This is the last frame of a drone's fuselage, which carries the pusher motor. It fills the bonded skins, a nearly elliptical opening about 97 mm wide and 93 mm high at the frame's rear face. A longeron, 7 mm wide and 6 mm high, runs along each side at the seam, which is also the level of the motor's axis.

The motor comes on a cross-shaped mount with four M3 screws on a 57 mm circle, at 45° to the seam. They go in from behind, after the body is closed; nobody can hold anything in front. Four 7 mm screw heads on a 30 mm circle stand forward out of the mount, and the motor's three 4 mm leads pass side by side, 16 mm below the axis.

Thrust is 76 N forwards and torque 2.5 N m. Cooling air from the body must leave here, through at least 700 mm² beside the middle. 80 a year.

Screws that go in blind need threads in the frame itself. That decides for metal: 3 mm of 6061-T6 gives an M3 screw six turns, where plywood would need captive nuts, which can work loose under a motor. The load is light. Torque puts 2.5 / (4 x 0.0285) = 22 N on each screw, and thrust presses the mount against the plate.

The blank is laser-cut, with a notch at each side for the longerons. The four holes are then drilled and tapped in a jig.

A 42 mm hole in the middle clears the mount's screw heads, whose outer edges lie 18.5 mm from the axis, and lets the leads through. It leaves 6 mm of metal to the threads. Air leaves by six holes round it, on a 33 mm radius: 16 mm ones above and below, where there is room, and four of 11 mm towards the sides. Together they open about 780 mm². The narrowest web, between a large hole and the middle, is 4 mm.

The model, in build123d:

```python
"""Firewall. Its middle is open for the motor's screw heads and leads; the cross is screwed to it from behind."""

import math
from build123d import *

BOND = 0.18  # bond line under a formed skin
FIT = 0.1  # bond line or play between cut pieces
THICK_PLY = 6
PLATE = 3
HULL = (
    (7, 4, 4, 4, 2.0, 2.0),
    (15, 23, 20, 22, 2.0, 2.0),
    (38, 45, 39, 44, 2.1, 2.1),
    (78, 66, 56, 66, 2.2, 2.3),
    (138, 83, 72, 87, 2.3, 2.6),
    (228, 92, 83, 100, 2.4, 3.0),
    (330, 94, 88, 105, 2.5, 3.3),
    (560, 94, 90, 105, 2.6, 3.3),
    (800, 94, 89, 105, 2.6, 3.3),
    (915, 92, 85, 98, 2.6, 3.0),
    (1005, 84, 77, 84, 2.5, 2.6),
    (1110, 63, 59, 61, 2.2, 2.2),
    (1215, 31, 31, 31, 2.0, 2.0),
)
NOSE_Y = HULL[0][0]
HULL_DRAFT = 1
SHELL = 0.7
FIREWALL_Y = 1154
LONGERON_W = 7
CROSS_PCD = 57


def tan(degrees):
    return math.tan(math.radians(degrees))


def cos(degrees):
    return math.cos(math.radians(degrees))


def sin(degrees):
    return math.sin(math.radians(degrees))


def blend(rows, at):
    """The row at a place between the given rows, on curves that never overshoot them."""
    rates = [[(v - u) / (b[0] - a[0]) for u, v in zip(a, b)] for a, b in zip(rows, rows[1:])]
    slopes = [rates[0], *([2 * p * q / (p + q) if p * q > 0 else 0 for p, q in zip(a, b)] for a, b in zip(rates, rates[1:])), rates[-1]]
    k = min(max(sum(row[0] <= at for row in rows) - 1, 0), len(rows) - 2)
    h = rows[k + 1][0] - rows[k][0]
    t = (at - rows[k][0]) / h
    return [(1 + 2 * t) * (1 - t) ** 2 * a + t * (1 - t) ** 2 * h * p + t * t * (3 - 2 * t) * b + t * t * (t - 1) * h * q
            for a, b, p, q in zip(rows[k], rows[k + 1], slopes[k], slopes[k + 1])][1:]


def arch(y, half, rise, full, base=0, draft=0):
    """Half of a full oval across the fuselage's direction, from +x over the crown to -x."""
    def point(angle):
        reach = (abs(cos(angle)) ** full + abs(sin(angle)) ** full) ** (-1 / full)
        z = rise * reach * sin(angle)
        return Vector((half - abs(z) * tan(draft)) * reach * cos(angle), y, base + z)

    step = rise * math.pi / 20
    ways = [Vector(-abs(step) * tan(draft), 0, way * step) for way in (1, -1)]
    return Edge.make_spline([point(9 * k) for k in range(21)], ways, parameters=list(range(21)), scale=False)


def hull_sizes(y, inset=0):
    """Half width, height, depth and the two fullnesses of the fuselage at a station, that far inside its skin."""
    rows = [(math.sqrt(row[0] - NOSE_Y), *row[1:]) for row in HULL]
    outer = blend(rows, math.sqrt(y - NOSE_Y))
    near = [(blend(rows, math.sqrt(max(y - NOSE_Y + inset * sin(a), 0))), inset * cos(a)) for a in range(-90, 91, 6)]
    sizes = [(min if inset > 0 else max)(row[k] - back for row, back in near) for k in range(3)]
    corner = [(outer[0] * 2 ** (-1 / full) - (outer[0] - sizes[0]) / math.sqrt(2)) / sizes[0] for full in outer[3:]]
    return sizes + [-1 / math.log2(c) for c in corner]


def longeron_x(y):
    """Outer edge of the longeron, which carries the seam of the shells."""
    half, top, _, full, _ = hull_sizes(y, SHELL + BOND - 0.03)
    return (half - THICK_PLY / 2 * tan(HULL_DRAFT)) * (1 - (THICK_PLY / 2 / top) ** full) ** (1 / full)


def frame(y, thick, windows, slots=(), holes=()):
    """A frame that fills the shells at a station, notched for the longerons. It lies flat: its y is the aircraft's z."""
    narrow = min((y, y + thick), key=lambda s: hull_sizes(s)[0])
    half, top, bottom, upper, lower = hull_sizes(narrow, SHELL + BOND)
    outline = Plane.XZ.to_local_coords(Wire([arch(0, half, top, upper, draft=HULL_DRAFT), arch(0, half, -bottom, lower, draft=HULL_DRAFT)]))
    notch = longeron_x(narrow) - LONGERON_W - FIT
    with BuildPart() as part:
        with BuildSketch():
            add(Face(outline))
            with Locations((notch + 10, 0), (-notch - 10, 0)):
                Rectangle(20, THICK_PLY + 2 * FIT, mode=Mode.SUBTRACT)
            for x, z, w, h, r in windows:
                with Locations((x, z)):
                    RectangleRounded(w, h, r, mode=Mode.SUBTRACT)
            for x, z, w, h in slots:
                with Locations((x, z)):
                    Rectangle(w + 2 * FIT, h + 2 * FIT, mode=Mode.SUBTRACT)
            for x, z, d in holes:
                with Locations((x, z)):
                    Circle(d / 2, mode=Mode.SUBTRACT)
        extrude(amount=thick, dir=(0, 0, -1))
    return part.part


def diagonals(pcd):
    return [(pcd / 2 * cos(a), pcd / 2 * sin(a)) for a in range(45, 360, 90)]


air = [(33 * cos(a), 33 * sin(a), 11 if a % 90 else 16) for a in (20, 90, 160, 200, 270, 340)]

result = frame(FIREWALL_Y, PLATE, [], holes=[(0, 0, 42), *air, *((x, z, 3) for x, z in diagonals(CROSS_PCD))])  # M3
```
